A conveyor housing 1.25 m long needs its top cover. Operators look through it and reach in daily to clear boards, so it holds two lift-out windows, each 378 × 558 mm with 29 mm corner radii, carried by ledges that are welded on from below.

Heights are from the floor, x from the housing's centre line, y from the machine's middle. The housing's end face is at y = -1618, and the cabinet begins at y = -370. Its side walls lean inward by 8°; their outsides are at x = ±265.3 at height 932, and they end at 946. Each wall has an M4 thread at y = -400, height 939. At the end face, a bar under the cover takes screws from outside; it too is welded on.

Keep the underside above 990 and the top below 1010. People lean on it and put tools down. 120 a year.

The cover is handled every day, and windows are lifted in and out against its edges, where paint would chip. So it is brushed 304 sheet, 1.52 mm thick, which also takes the welded ledges and bar.

One laser-cut blank, 1248 mm long, is bent along both edges. The bends have a 28 mm inside radius made in small steps on the brake, which gives soft edges to lean on. The skirts follow the walls' 8° and come down to height 932, so they overlap the walls by 14 mm on the outside. The top is at 1002.

The two openings are 380 × 560 mm, 1 mm clear all round the windows. They are centred at y = -1295 and -690, which leaves a 45 mm strip between them.

Two 4.5 mm holes near the cabinet take the side screws. The welded bar holds the other end, so the top shows no screws.

CAD program (build123d, mm):

```python
"""Front lid."""

import math
from dataclasses import dataclass, replace
from build123d import *

THIN = 1.52
PITCH = {3: 0.5, 4: 0.7, 5: 0.8, 6: 1, 8: 1.25, 10: 1.5, 12: 1, 20: 2.5}  # M12 is the fine thread M12 x 1
CLEARANCE = {3: 3.4, 4: 4.5, 5: 5.5, 6: 6.6, 8: 9, 10: 11}
COUNTERBORE = {3: 6.5, 4: 8.5, 5: 9.5, 6: 11, 8: 14.5}
CLINCH_HOLE = 5.4
BAY_Y = 370
HOUSING_X = 300
LEAN = 8
LEAN_Z = 685
FRONT_NOSE = 1618
LID_TOP, LID_EDGE, LID_R = 1002, 932, 28
PANE_W = 380
PANE_L = 560
PANE_R = 30
FRONT_PANES = (-1295, -690)
UP, DOWN, RIGHT, LEFT, BACK, FRONT = (Vector(v) for v in ((0, 0, 1), (0, 0, -1), (1, 0, 0), (-1, 0, 0), (0, 1, 0), (0, -1, 0)))
CUT = Mode.SUBTRACT


def grid(*axes):
    xs, ys, zs = (a if isinstance(a, (list, tuple)) else [a] for a in axes)
    return [Vector(x, y, z) for x in xs for y in ys for z in zs]


def facing(point, way, x=None):
    """A place at the point whose z looks along way."""
    return Plane(point, x_dir=x, z_dir=way).location


def point_at(place, point):
    return (place * Pos(Vector(point))).position


def way_at(place, way):
    return point_at(place, way) - place.position


def pegs(points, way, d, length, mode=Mode.ADD):
    with Locations(*[facing(p, way) for p in points]):
        Cylinder(d / 2, length, align=(Align.CENTER, Align.CENTER, Align.MIN), mode=mode)


def holes(points, way, d, depth):
    pegs(points, way, d, depth, CUT)


def tapped(points, way, d, depth):
    """Blind threads, with the core hole that runs on under the tap."""
    holes(points, way, d, depth)
    holes(points, way, round(d - PITCH[d], 1), depth + 2 * PITCH[d])


def outline(*corners):
    """A sketch through (u, v) corners; a third number rounds that corner."""
    with BuildSketch() as sketch:
        Polygon(*[c[:2] for c in corners], align=None)
        for corner in corners:
            if len(corner) > 2 and corner[2]:
                fillet(sketch.vertices().sort_by_distance((*corner[:2], 0))[0], corner[2])
    return sketch.sketch


def panels(width, height, radius, *middles):
    """A sketch of rounded rectangles; a radius of half the narrow side gives slots."""
    with BuildSketch() as sketch:
        with Locations(*(middles or [(0, 0)])):
            if 2 * radius >= min(width, height):
                SlotOverall(max(width, height), min(width, height), rotation=90 * (height > width))
            else:
                RectangleRounded(width, height, radius)
    return sketch.sketch


def folded(t, *corners):
    """The section of a bent sheet: corners along one face, the metal to their left, inside radius t or a corner's third number."""
    points = [Vector(*c[:2]) for c in corners]
    runs = [(b - a).normalized() for a, b in zip(points, points[1:])]
    near, far = [], []
    for corner, point, before, after in zip(corners, points, runs[:1] + runs, runs + runs[-1:]):
        turn, r = before.cross(after).Z, corner[2] if len(corner) > 2 else t
        radii = (0, 0) if abs(turn) < 1e-9 else (r + t, r) if turn > 0 else (r, r + t)
        across = point + UP.cross(before + after) * (t / (1 + before.dot(after)))
        near.append((point.X, point.Y, radii[0]))
        far.append((across.X, across.Y, radii[1]))
    return outline(*near, *far[::-1])


def slab(sketch, axis, ends, mode=Mode.ADD):
    """Extrudes a sketch of (y, z), (x, z) or (x, y) between two places on the axis."""
    low, high = sorted(ends)
    plane = {"x": Plane.YZ.offset(low), "y": Plane.XZ.offset(-high), "z": Plane.XY.offset(low)}[axis]
    extrude(plane * sketch, amount=high - low, dir=plane.z_dir, mode=mode)


@dataclass(frozen=True)
class Bolts:
    """Like screws: points on the face that they draw shut, out toward their heads, grip from there to under the head."""
    kind: str
    d: int
    length: int
    grip: float
    points: list
    out: Vector

    @property
    def seats(self):
        return [p + self.out * self.grip for p in self.points]

    def at(self, place):
        return replace(self, points=[point_at(place, p) for p in self.points], out=way_at(place, self.out))

    def clear(self, sink=0):
        holes(self.points, self.out, CLEARANCE[self.d], self.grip)
        if sink:
            holes(self.seats, self.out, COUNTERBORE[self.d], sink)

    def tap(self, through=0):
        if through:
            holes(self.points, -self.out, self.d, through)
        else:
            tapped(self.points, -self.out, self.d, self.depth)

    def clinch(self, sheet):
        """The holes of their clinch nuts."""
        holes(self.points, -self.out, CLINCH_HOLE, sheet)

    def sockets(self):
        """The threads of a bought part."""
        holes(self.points, -self.out, self.d, self.depth)

    @property
    def depth(self):
        return math.ceil(self.length - self.grip + 1.5 * PITCH[self.d])


def half_width(z):
    """Of the conveyor housing's outside, whose sides lean in."""
    return HOUSING_X - max(z - LEAN_Z, 0) * math.tan(math.radians(LEAN))


def lid_corners(inset):
    """Across the lid, right to left, inset from the housing's outside."""
    top = LID_TOP - THIN
    x = lambda z: half_width(z) - inset / math.cos(math.radians(LEAN))
    return [(x(LID_EDGE), LID_EDGE), (x(top), top, LID_R), (-x(top), top, LID_R), (-x(LID_EDGE), LID_EDGE)]


LEANING = Vector(1, 0, 0).rotate(Axis.Y, -LEAN)
LID_BOLTS = [Bolts("Button", 4, 8, THIN, grid(side * half_width(939), -400, 939), Vector(side * LEANING.X, 0, LEANING.Z)) for side in (-1, 1)]
nose = FRONT_NOSE
panes = FRONT_PANES

with BuildPart() as cover:
    slab(folded(THIN, *lid_corners(0)[::-1]), "y", (-nose, -BAY_Y))
    slab(panels(PANE_W, PANE_L, PANE_R, *[(0, y) for y in panes]), "z", (LID_TOP - THIN, LID_TOP), CUT)
    for bolts in LID_BOLTS:
        bolts.clear()

result = cover.part
```
